Top cover for a bench instrument with keypad and display. Datum: x right, y rearward, z up from the bench, mm.

The floor fits inside the skirt: 199.4 wide, y -110.2 to 79.2, from z 3. At the rear its socket bay, 151 wide and up to z 29.7, stands out through the skirt to y 88.3, with the housing above it. Screws come up at (±84, -56, 12.5) and (±87, 67, 26).

The key plane rises rearward at 9.5 degrees through (0, -56, 26). From there, in the plane: a key circuit 122 x 46 x 1, centre (0, -13), with a connector beneath at (-36, -22), plugged from the rear; over it a skin 0.55 thick, corners (±66, -42) and (±74.5, 32), edges bowed to -53 and 22. Keys take 4 N.

The housing, 155 across, comes up from inside behind y -6. Its flange top is z 25.5, its screws (±85, 16) and (±85, 50), its seal 3 thick, squeezed to 2.

An arm's plate, 50 wide, passes the right side at y 32, below z 9. Quantity: 6,000 yearly.

The cover needs a sloping deck, a recess, an opening and eight screw bosses. Moulded ABS gives all of them in one piece, from a mould that opens vertically. Walls are 2.5 mm and the skirt has 1.5 degrees of draft. The skin's recess is cut vertically, like the pocket in it: cut square to the deck, its rear wall would lean forward by 9.5 degrees, overhang by 0.1 mm and catch the mould. The skin keeps 0.1 mm of play at its front edge.

The skin's recess is 0.6 mm deep with 0.2 mm of play round the edge at its floor, so a 0.55 mm skin ends just below the deck and has no edge to catch. The key circuit drops into a pocket 1 mm deeper. There the deck is thickened from below, which leaves 1.9 mm under the board to take the finger. An opening of 20 x 19 mm lets the connector through and gives its plug room to slide.

Round the housing's opening a lip reaches down to z 27.5, which squeezes the seal by 1 mm. The bosses are about 6.5 mm across with 2.3 mm pilots and end at the heights given.

The part in build123d (millimetres):

```python
"""Upper shell."""

from functools import cache
from math import cos, radians, tan
from build123d import *

WALL, DRAFT = 2.5, 1.5
RIM_Z = 3
HALF_W, REAR_Y = 102.5, 82
NOSE, BOW_END, STEP, FRONT_CORNER, REAR_CORNER = (0, -113), (68, -102), (68.5, -98), (97, -87), (100.5, REAR_Y)
DECK_TILT = 9.5
DECK = Location((0, -56, 26), (DECK_TILT, 0, 0))  # the keypad's plane, from the middle key
DECK_RUN, ARCH_R = 37, 540  # behind the keypad the deck arches over
WING_X, WING_DROP = 76, 3.5  # and it falls away to both sides
GROOVE_END, GROOVE_MID_Y, GROOVE_W, GROOVE_DEEP = (105, -2), -17, 1, 0.8
PLAY = 0.3
CASE_SCREWS = [(side * x, y, z) for side in (-1, 1) for x, y, z in ((84, -56, 12.5), (87, 67, 26))]  # z: where the shells meet
BOSS_D = 6.2
PILOT_D = 2.3
BAY_HALF_W = 75
RECESS = 0.6
OVERLAY_REAR, OVERLAY_REAR_MID, OVERLAY_FRONT, OVERLAY_FRONT_MID = (74.5, 32), 22, (66, -42), -53
KEY_ROW = -26
KEY_BOARD, KEY_BOARD_Y, KEY_BOARD_T = (122, 46), KEY_ROW / 2, 1
KEY_FLOOR = -RECESS - KEY_BOARD_T
KEY_TAIL, KEY_PLUG_ROOM = (-36, -22), 9  # the connector faces the rear, with room for its plug to slide in
POD_TILT = 14
POD = Location((0, 4, 37.5), (POD_TILT, 0, 0))  # the pod's face, from between its front corners
POD_FRONT_X = 77
POD_BOW = 10
POD_RIM_Z = 23
POD_SCREWS = [(side * 85, y) for side in (-1, 1) for y in (16, 50)]
LIP_T = 1.5
GASKET_T = 3
GASKET_SQUEEZE = 1
FLANGE_Z = POD_RIM_Z + WALL
ARM = Location((126, 32, 0))  # the swivel's axis
PLATE_R = 25
PLATE_H = 9
PLATE_LEN = 78
UP = (Align.CENTER, Align.CENTER, Align.MIN)


def slope(angle):
    return tan(radians(angle))


def left(point):
    return (-point[0], point[1])


def post(x, y, z0, z1, d, draft=0.5, mode=Mode.ADD):
    """An upright boss or hole, d across at z0, that narrows toward z1."""
    with Locations(Location((x, y, z0), (0 if z1 > z0 else 180, 0, 0))):
        Cone(d / 2, d / 2 - abs(z1 - z0) * slope(draft), abs(z1 - z0), align=UP, mode=mode)


@cache
def case_plan(inset=0):
    with BuildSketch() as s:
        with BuildLine():
            ThreePointArc(left(BOW_END), NOSE, BOW_END)
            right = [Polyline(BOW_END, STEP, FRONT_CORNER), ThreePointArc(FRONT_CORNER, (HALF_W, 0), REAR_CORNER)]
            mirror(right, Plane.YZ)
            Line(REAR_CORNER, left(REAR_CORNER))
        make_face()
        if inset:
            offset(amount=-inset, kind=Kind.INTERSECTION)
        fillet([v for v in s.vertices() if abs(v.X) > WING_X], max(7 - inset, 2))
    return s.sketch


@cache
def case_body(inset=0):
    """All that lies deeper than inset under the upper shell's skin."""
    with BuildPart() as arch:
        with BuildLine(Plane.YZ) as spine:
            run = Line((-70, 0), (DECK_RUN, 0))
            JernArc((DECK_RUN, 0), (1, 0), ARCH_R, -12)
        with BuildSketch(Plane.XZ.offset(70)):
            with BuildLine():
                edge = (HALF_W + 5, -WING_DROP - inset)
                wing = [TangentArc((WING_X, -inset), edge, tangent=(1, 0)), Polyline(edge, (edge[0], -70), (0, -70))]
                mirror(wing, Plane.YZ)
                Line((-WING_X, -inset), (WING_X, -inset))
            make_face()
        sweep(path=spine.wire())
    with BuildPart() as p:
        with BuildSketch(Plane.XY.offset(RIM_Z)):
            add(case_plan(inset))
        extrude(amount=45, taper=DRAFT)
        add(arch.part.moved(DECK), mode=Mode.INTERSECT)
    return p.part


def opening_plan(grow=0):
    with BuildSketch() as s:
        with BuildLine():
            y = POD.position.Y - 0.5
            front, rear = (POD_FRONT_X + 0.9, y), (BAY_HALF_W + 1.1, REAR_Y + 2)
            ThreePointArc(left(front), (0, y - POD_BOW * cos(radians(POD_TILT))), front)
            Polyline(front, rear, left(rear), left(front))
        make_face()
        if grow:
            offset(amount=grow)
    return s.sketch


def pod_opening():
    with BuildPart() as p:
        with BuildSketch(Plane.XY.offset(RIM_Z)):
            add(opening_plan())
        extrude(amount=40, taper=0.6)
    return p.part


def overlay_outline(grow=0):
    with BuildSketch() as s:
        with BuildLine():
            ThreePointArc(left(OVERLAY_FRONT), (0, OVERLAY_FRONT_MID), OVERLAY_FRONT)
            ThreePointArc(left(OVERLAY_REAR), (0, OVERLAY_REAR_MID), OVERLAY_REAR)
            Line(OVERLAY_FRONT, OVERLAY_REAR)
            Line(left(OVERLAY_FRONT), left(OVERLAY_REAR))
        make_face()
        fillet(s.vertices(), 2)
        if grow:
            offset(amount=grow)
    return s.sketch


def plate_channel(grow=0):
    with BuildPart() as p:
        with BuildSketch(Plane.XY.offset(RIM_Z)):
            with Locations((ARM.position.X, ARM.position.Y)):
                RectangleRounded(2 * (PLATE_LEN + PLAY + grow), 2 * (PLATE_R + PLAY + grow), 3 + grow)
        extrude(amount=PLATE_H - RIM_Z + grow, taper=DRAFT)
    return p.part


deck = Plane(DECK)
with BuildPart() as groove:
    for z, w in ((RIM_Z - 1, GROOVE_W), (45, GROOVE_W + 0.8)):
        with BuildSketch(Plane.XY.offset(z)):
            with BuildLine():
                for dy in (-w / 2, w / 2):
                    ThreePointArc((-GROOVE_END[0], GROOVE_END[1] + dy), (0, GROOVE_MID_Y + dy), (GROOVE_END[0], GROOVE_END[1] + dy))
                for x in (-GROOVE_END[0], GROOVE_END[0]):
                    Line((x, GROOVE_END[1] - w / 2), (x, GROOVE_END[1] + w / 2))
            make_face()
    loft(ruled=True)
    add(case_body(GROOVE_DEEP), mode=Mode.SUBTRACT)
with BuildPart() as inside:
    for rise in (0, 12):  # the lip that bears on the gasket
        with BuildSketch(Plane.XY.offset(FLANGE_Z + GASKET_T - GASKET_SQUEEZE + rise)):
            add(opening_plan(LIP_T + rise * slope(0.7)))
    loft(ruled=True)
    for x, y, z in CASE_SCREWS + [(x, y, FLANGE_Z) for x, y in POD_SCREWS]:
        post(x, y, z + 16, z, BOSS_D + 0.3)
        post(x, y, z, z + 16, PILOT_D, mode=Mode.SUBTRACT)
    with BuildSketch(deck.offset(-WALL + 0.5)):
        with Locations((0, KEY_BOARD_Y)):
            RectangleRounded(KEY_BOARD[0] + 9, KEY_BOARD[1] + 9, 6)
    extrude(amount=0.5 - KEY_FLOOR - RECESS, dir=-deck.z_dir, taper=45)
    with BuildSketch(Plane.XY.offset(34)):  # a rib under the deck, behind the keys
        with Locations((0, DECK.position.Y + 17)):
            Rectangle(180, 1.7)
    extrude(amount=-13, taper=0.7)
    add(case_body(WALL - 0.5), mode=Mode.INTERSECT)
with BuildPart() as p:
    add(case_body())
    top = [f for f in p.faces() if f.normal_at().Z > 0.5]
    fillet([e for e in p.edges() if sum(e in f.edges() for f in top) == 1], 1.5)
    add(case_body(WALL), mode=Mode.SUBTRACT)
    add(inside.part)
    add([groove.part, pod_opening()], mode=Mode.SUBTRACT)
    with BuildSketch(deck.offset(-RECESS)):
        add(overlay_outline(0.2))
    extrude(amount=1, dir=(0, 0, 1), mode=Mode.SUBTRACT)  # the way the mould opens
    with BuildSketch(deck.offset(KEY_FLOOR)):  # pocket of the key board
        with Locations((0, KEY_BOARD_Y)):
            RectangleRounded(KEY_BOARD[0] + 0.6, KEY_BOARD[1] + 0.8, 3)
    extrude(amount=3, dir=(0, 0, 1), mode=Mode.SUBTRACT)
    with BuildSketch(deck):  # opening for its connector
        with Locations((KEY_TAIL[0], KEY_TAIL[1] + KEY_PLUG_ROOM / 2)):
            RectangleRounded(20, 10 + KEY_PLUG_ROOM, 2)
    extrude(amount=6, dir=(0, 0, -1), mode=Mode.SUBTRACT)
    add(plate_channel(PLAY), mode=Mode.SUBTRACT)  # notch for the base plate

result = p.part
```
